Two pins carry the lid of a gas grill, one on each side, and must come out by hand so that the lid can be taken off. Positions run from the firebox's outer face.

- Inwards: the wall, its backing sheet and a plate make a stack 8.4 mm thick with enamel, with holes of 8.2 mm or more.
- A bought hairpin clip for 8 mm pins, of 2 mm wire, secures the pin inside.
- Outwards: the lid's end wall is 0.8 mm sheet with an 11.3 mm hole. It turns between 12.2 and 13 mm from the face and must not slip off.
- Load: up to 130 N across the pin, at the lid's sheet.
- Hot, smoky and wet by turns.
- 200,000 a year.

One stepped pin does both jobs: a thick barrel for the lid to turn on and a thinner shank through the wall.

The barrel is 11 mm across and 13.8 mm long, so the lid has 0.8 mm of side play before it meets the 15 mm head. The shank is 8 mm. At the step it sees 130 N × 12.6 mm / 50 mm³ = 33 MPa, which is small for 23MnB4 steel.

The clip's hole needs care. It is 2.4 mm wide and centred 9.8 mm from the step, so the 2 mm wire can stand 9.0 mm away. Over an 8.4 mm stack that leaves 0.6 mm. The shank goes on to 14 mm, with 3 mm of metal beyond the hole.

Steps that only grow towards the head suit cold heading. The hole is drilled afterwards, and a zinc-flake coat follows.

The model, in CadQuery:

```python
"""Lid pin."""

import cadquery as cq

WALL = 1.0
FIRE_X = 274
STEP = 10
LID_X = 277
PIVOT_D = 11
PIVOT_HEAD = 15
PLATE_T = 6
CLIP_ROOM = 1.8  # from the hinge plate to the pin's cross hole: it takes the lid clip, the enamel on both sheets and a thick plate
SHANK_D = 8
SHANK_L = 14
SHANK_HOLE = 2.4
SHANK_HOLE_Z = -2 * WALL - PLATE_T - CLIP_ROOM
PIVOT_L = LID_X - FIRE_X + STEP + 0.8


def shouldered(shank, length, d, shoulder, head):
    return (
        cq.Workplane("XY", origin=(0, 0, -length))
        .circle(shank / 2)
        .extrude(length)
        .faces(">Z")
        .workplane()
        .circle(d / 2)
        .extrude(shoulder)
        .faces(">Z")
        .workplane()
        .circle(head / 2)
        .extrude(3.5)
        .faces(">Z")
        .edges()
        .fillet(2.5)
    )


cross_hole = (
    cq.Workplane("XZ", origin=(0, 0, SHANK_HOLE_Z))
    .circle(SHANK_HOLE / 2)
    .extrude(SHANK_D, both=True)
)

result = shouldered(SHANK_D, SHANK_L, PIVOT_D, PIVOT_L, PIVOT_HEAD).cut(cross_hole)
```
